- Joins a forked end to a crank or rib in the lift linkage of a mobile robot.
- Fork: 19.4 mm wide over both cheeks, with a 7.4 mm gap and 10 mm holes.
- Between the cheeks: a steel plate with a dry composite bush, 10 mm bore and 7 mm long.
- Load: 4 kN across the pin, the most that the actuator can push.
- Motion: slow swings through about 50 degrees, a few hundred a day.
- It must stay in place under vibration, and come out for service from one side.
- 800 a year.

4 kN sits in the middle of a short span, so I check bending first. With 6 mm cheeks and a 7 mm bush the moment is 4,000 / 8 x (7 + 12) = 9.5 N m, which is 98 MPa in a 10 mm pin. Shear over two sections is 26 MPa, and the bush sees 57 MPa. C45 carries this as it comes, without hardening.

The shank is 9.96 mm, so it slides through fork and bush by hand. One end has a head 14 mm across and 3 mm thick. The other has a groove, 8 mm across and 1.1 wide, for a standard DIN 6799 clip. Between head and groove there are 19.5 mm, 0.1 more than the fork, so the clip is never squeezed. Taking off the clip frees the pin toward its head.

It is turned and parted from bar, and the head is faced in a second set-up. The clip's end is chamfered to lead the pin in.

The part in build123d (millimetres):

```python
"""Link pin."""

import math
from build123d import *

PIN_D = 10
FORK_W = 19.4
PIN_GROOVE = (8, 1.1)  # DIN 6799


def outline(*corners):
    """A sketch through corners (x, y), or (x, y, radius) where one is rounded."""
    runs = []
    for before, corner, after in zip(corners[-1:] + corners[:-1], corners, corners[1:] + corners[:1]):
        tip = Vector(*corner[:2])
        if len(corner) < 3 or not corner[2]:
            runs.append([tip])
            continue
        a, b = (Vector(*before[:2]) - tip).normalized(), (Vector(*after[:2]) - tip).normalized()
        half = math.acos(a.dot(b)) / 2
        leg, bulge = corner[2] / math.tan(half), corner[2] / math.sin(half) - corner[2]
        runs.append([tip + a * leg, tip + (a + b).normalized() * bulge, tip + b * leg])
    with BuildSketch() as sketch:
        with BuildLine():
            for run, following in zip(runs, runs[1:] + runs[:1]):
                if len(run) == 3:
                    ThreePointArc(*run)
                if (run[-1] - following[0]).length > 1e-6:
                    Line(run[-1], following[0])
        make_face()
    return sketch.sketch


def turned(*profile, mode=Mode.ADD):
    """Revolves corners (radius, z) about z."""
    revolve(Plane.XZ * outline(*profile), Axis.Z, mode=mode)


grip = FORK_W

r, w, groove = PIN_D / 2 - 0.02, grip / 2, PIN_GROOVE[0] / 2
clip = w + 0.1 + PIN_GROOVE[1]
with BuildPart() as pin:
    turned((0, -w - 3), (6.5, -w - 3), (7, -w - 2.5), (7, -w), (r, -w), (r, w + 0.1), (groove, w + 0.1), (groove, clip), (r, clip), (r, clip + 1.2), (r - 0.5, clip + 1.9), (0, clip + 1.9))

result = pin.part
```
